- Closes the far short end of a rail cart and holds the operator's station; one on each of 60 carts a year.
- Datum: middle of the outer face; u sideways, v up.
- Fits between side skirts whose inner faces are at u = ±876. The skirts' ends are 115 high, and the deck lies on top.
- Station: a 350 x 100 plate screwed on from outside, four M5 at u = ±164, v = ±35. Its rear tub, 290 x 70 and 80 deep, passes through the face.
- A spare M10 eye bolt, shank 17 long and eye 45 across, is stored behind the face. A stiffener stands behind at u = 352 to 364.
- The deck overhangs the outer face by 12; nothing stored may pass that line.
- Exposed to knocks from trolleys.

A 12 mm S235 plate, 1,752 x 115, fills the gap between the skirts and is welded in. The thickness stands up to knocks and gives full-depth M5 and M10 threads without weld nuts.

The window is 300 x 76, which leaves 5 mm at each end of the tub and 3 mm above and below. The station's plate overlaps it by 25 and 12 mm, enough to cover the gap. The M5 holes lie 14 mm beyond the window's ends, and 19.5 mm of steel remains above and below it.

The eye bolt's thread is at u = 310. Whichever way it is turned, its eye ends by 332.5, clear of the stiffener at 352. The shank comes through by 5 mm, inside the deck's 12 mm overhang. The outline and window are laser-cut; the five threads are drilled and tapped before welding.

CAD program (build123d, mm):

```python
"""Station face."""

from functools import cache
from build123d import *

SIDES = (-1, 1)
CORNERS = [(sx, sy) for sx in SIDES for sy in SIDES]  # the signs of u and v at four corners
DECK_W = 1800
LIP = 12
SKIRT_T = 12
FACE_H = 115
SKIRT_X = DECK_W / 2 - LIP - SKIRT_T
STATION_WINDOW = (300, 76)
STATION_SCREWS = [(su * 164, sv * 35) for su, sv in CORNERS]
SPARE_EYE_U = 310


def flat(length, width, t):
    """A rectangle of plate or a length of flat bar, its top at z = 0."""
    with BuildPart() as part:
        with BuildSketch():
            Rectangle(length, width)
        extrude(amount=-t)
    return part.part


@cache
def make_short_face():
    return flat(2 * SKIRT_X, FACE_H, SKIRT_T)


@cache
def make_station_face():
    with BuildPart() as part:
        add(make_short_face())
        with BuildSketch():
            RectangleRounded(*STATION_WINDOW, 6)
        extrude(amount=-SKIRT_T, mode=Mode.SUBTRACT)
        with Locations(STATION_SCREWS):
            Hole(5 / 2)  # M5
        with Locations((SPARE_EYE_U, 0)):
            Hole(10 / 2)  # M10, stores the spare eye bolt
    return part.part


result = make_station_face()
```
